A servo motor turns a robot's forearm through one spur stage and then a 27 to 1 cycloidal reducer, and this is the gear on the motor's shaft. It drives a wheel of 69 teeth, module 1.5, 12 mm wide, at a centre distance of 72.75 mm. From the motor's face, the 14 mm shaft has its shoulder at 4 mm and its end at 30; the wheel's teeth lie from 18 to 30. The shaft carries a 5 mm key and an M5 thread in its end. The gear has to go in with the motor, through a 50 mm bore. Torque peaks at 3.8 N m, at about 3,000 rpm, in grease, with frequent reversals; the pair may have 0.1 mm of backlash. The maker can't grind tooth flanks. 800 a year.

The centre distance leaves 28 teeth: 1.5 × (28 + 69) / 2 = 72.75. That makes the gear 45 mm over its tips, which passes the 50 mm bore, and 28 shares no factor with 69, so wear spreads over all the teeth.

At the peak the tooth force is 3.8 / 0.021 = 181 N, and bending about 181 / (12 × 1.5 × 0.35) = 29 MPa. Wear under reversals therefore decides the material: 16MnCr5, hobbed and case-hardened. Bore and ends are ground afterwards; the flanks stay as hobbed, each tooth 0.05 mm thin for its half of the backlash.

The teeth are 14 mm wide and overlap the wheel by 1 mm at each end. A 26 mm hub reaches back to the shaft's shoulder. The whole gear is 27 mm long and so stands 1 mm past the shaft's end, which lets an end plate clamp the gear and not the shaft.

The part in FreeCAD (millimetres):

```python
"""J4 pinion. z = 0 is its outer end, 31 mm from the motor's face; z runs back toward the motor."""

import math
import FreeCAD as App
import Part
from FreeCAD import Vector

shaft, key = 14, 5
KEYWAY = 2.3  # DIN 6885 depth in the hub
MODULE, BACKLASH = 1.5, 0.05
teeth, width, length, bore, hub = 28, 14, 27, shaft, 26


def turned(points):
    """A solid of revolution about z, from the corners (radius, z) of its section."""
    corners = [Vector(r, 0, z) for r, z in points]
    face = Part.Face(Part.makePolygon(corners + corners[:1]))
    return face.revolve(Vector(0, 0, 0), Vector(0, 0, 1), 360)


def gear_outline(teeth):
    """Involute teeth, 20 degrees; one tooth points along x."""
    pitch, angle = MODULE * teeth / 2, math.radians(20)
    base, root, tip = pitch * math.cos(angle), pitch - 1.25 * MODULE, pitch + MODULE
    step = math.tau / teeth

    def involute(a):
        return math.tan(a) - a

    def half(r):
        return (math.pi * MODULE / 2 - BACKLASH) / (2 * pitch) + involute(angle) - involute(math.acos(min(base / r, 1)))

    def at(r, t):
        return Vector(r * math.cos(t), r * math.sin(t), 0)

    edges = []
    for k in range(teeth):
        t = k * step
        right = [at(r, t - half(r)) for r in (root, base, pitch, tip)]
        left = [at(r, t + half(r)) for r in (root, base, pitch, tip)]
        edges += [
            Part.makeLine(right[0], right[1]),
            Part.Arc(right[1], right[2], right[3]).toShape(),
            Part.Arc(right[3], at(tip, t), left[3]).toShape(),
            Part.Arc(left[3], left[2], left[1]).toShape(),
            Part.makeLine(left[1], left[0]),
            Part.Arc(left[0], at(root, t + step / 2), at(root, t + step - half(root))).toShape(),
        ]
    return Part.Face(Part.Wire(edges))


r = bore / 2
rim = MODULE * (teeth + 2) / 2 + 1  # 1 mm outside the tooth tips

blank = turned([
    (r + 0.5, 0),
    (rim, 0),
    (rim, width),
    (hub / 2 + 1, width),
    (hub / 2, width + 1),
    (hub / 2, length - 0.5),
    (hub / 2 - 0.5, length),
    (r + 0.5, length),
    (r, length - 0.5),
    (r, 0.5),
])
gear = blank.common(gear_outline(teeth).extrude(Vector(0, 0, length)))
gear = gear.cut(Part.makeBox(r + KEYWAY, key, length, Vector(0, -key / 2, 0)))  # DIN 6885 keyway

result = gear
Part.show(result)
```
